Centre a camera bracket on a robot's tool flange, so that pictures repeat after the bracket has been off.

The flange follows ISO 9409-1-50-4-M6: its centre recess is 31.5 H7 and 6.5 mm deep. The bracket is a 3 mm aluminium sheet that lies flat on the flange, with a reamed 12 mm hole on the same axis. The piece stays in the bracket for good and must not stand out on its far side.

Four M6 screws clamp the bracket and a separate 6 mm pin sets its angle, so this piece only locates. Bracket, camera and lamp weigh about 0.5 kg. It may get damp. We need ten a year.

Two round fits on one axis make this a turned part, and 6061, aluminium like the bracket's 5052, suits the damp beside it and adds little weight at the wrist.

The disc that enters the recess is 31.47 mm across. That slides in by hand and still centres within a few hundredths. It is 5 mm thick, so 1.5 mm stays free at the bottom of the recess and the bracket seats on the flange's face, not on the pilot. A 0.5 mm chamfer helps it in.

The shank is 12.04 mm for the 12 mm hole, a press fit that keeps the piece in the bracket without a screw. It is 3 mm long, like the sheet, and ends flush. The disc's shoulder stops it square. With the screws carrying the load, nothing here needs a strength check.

CAD program (CadQuery, mm):

```python
"""Camera pilot."""

import cadquery as cq

SEAT_PLAY = 0.03
PRESS = 0.02
TOOL_RECESS = 31.5
PILOT_SHANK = 12
SHEET = 3

PILOT_R, SHANK_R = (TOOL_RECESS - SEAT_PLAY) / 2, PILOT_SHANK / 2 + PRESS
PILOT_SECTION = [(0, -SHEET), (SHANK_R - 0.4, -SHEET), (SHANK_R, 0.4 - SHEET), (SHANK_R, 0), (PILOT_R, 0), (PILOT_R, 4.5), (PILOT_R - 0.5, 5), (0, 5)]

result = cq.Workplane("XZ").polyline(PILOT_SECTION).close().revolve(360, (0, 0), (0, 1))
```
